This is the seat for the removable grid unit of an ion source, fixed inside the front end of its skin. Zero is the seat's front face.

- Skin: 407 mm inside, with holes for eight M5 screws, bored through as vents, 6 mm behind zero, every 45° from 22.5°.
- Grid unit: its rim lies on the seat and is held by eight silver-plated M4 screws on a 380 mm circle, every 45° from 0°. They reach 9 mm in and are opened at each service.
- Three 10 mm guide pins on the unit lead it in, on a 386 mm circle at 33.75° and every 120° from there.
- Parts up to 358 mm across must pass through.

Behind zero, 20 mm is free. The pull when lifting the source is 500 N. All in vacuum; 40 a year.

Skin and passing parts leave a band between 358 and 407, so the part is a flat ring, 406.4 outside and 366 inside. The parts pass with 4 all round, and the skin slides over with 0.3.

Its thickness is 12, which puts the radial M5 threads in the middle with 3.5 of metal before and behind. They are 10 deep and blind, and pump out through the bores of their screws. The M4 threads go right through, so no gas is trapped under the screws, and the silver on these keeps them from galling in the 304L. Each M4 carries about 63 N in lifting.

The guide holes are 10.4: they lead the unit in, while the M4 screws hold it. On the 386 circle they leave about 5 to either edge of the ring.

I turn it from 304L plate, since both faces and both diameters are plain, and then drill and tap it.

The model, in FreeCAD:

```python
"""Front frame. Its rear face is at z = 0, its front face (the brief's zero) at z = 12; angles run anticlockwise as seen from the front."""

import FreeCAD as App
import Part
from FreeCAD import Vector
from math import cos, radians, sin

STATIONS = 8  # screws to the shroud (the skin), and as many to the grid unit
BETWEEN = 180 / STATIONS
BODY_D = 410
SHROUD_T = 1.5
INNER_D = BODY_D - 2 * SHROUD_T - 0.6  # leaves 0.3 all round inside the shroud
MOUNT_SCREW_R = 190
RIM_TAP = 10  # depth for the shroud screws
FRAME_T, FRAME_BORE = 12, 366
GUIDES = 3
GUIDE_R = 193
GUIDE_HOLE_D = 10.4
CLEAR = 1  # the cutters run past the open faces


def angles(count, start=0):
    return [start + 360 * i / count for i in range(count)]


def circle(radius, count, start=0, z=0):
    return [Vector(radius * cos(radians(a)), radius * sin(radians(a)), z) for a in angles(count, start)]


MOUNT_SCREWS = circle(MOUNT_SCREW_R, STATIONS)
GUIDE_PINS = circle(GUIDE_R, GUIDES, 1.5 * BETWEEN)


def ring(outside, bore, height):
    blank = Part.makeCylinder(outside / 2, height)
    return blank.cut(Part.makeCylinder(bore / 2, height + 2 * CLEAR, Vector(0, 0, -CLEAR)))


def through_hole(radius, place):
    return Part.makeCylinder(radius, FRAME_T + 2 * CLEAR, place - Vector(0, 0, CLEAR))


holes = [through_hole(4 / 2, p) for p in MOUNT_SCREWS]  # M4
holes += [through_hole(GUIDE_HOLE_D / 2, p) for p in GUIDE_PINS]
for bottom in circle(INNER_D / 2 - RIM_TAP, STATIONS, BETWEEN, FRAME_T / 2):
    outward = Vector(bottom.x, bottom.y, 0)
    holes.append(Part.makeCylinder(5 / 2, RIM_TAP + CLEAR, bottom, outward))  # M5

frame = ring(INNER_D, FRAME_BORE, FRAME_T).cut(holes)

result = frame
Part.show(result)
```
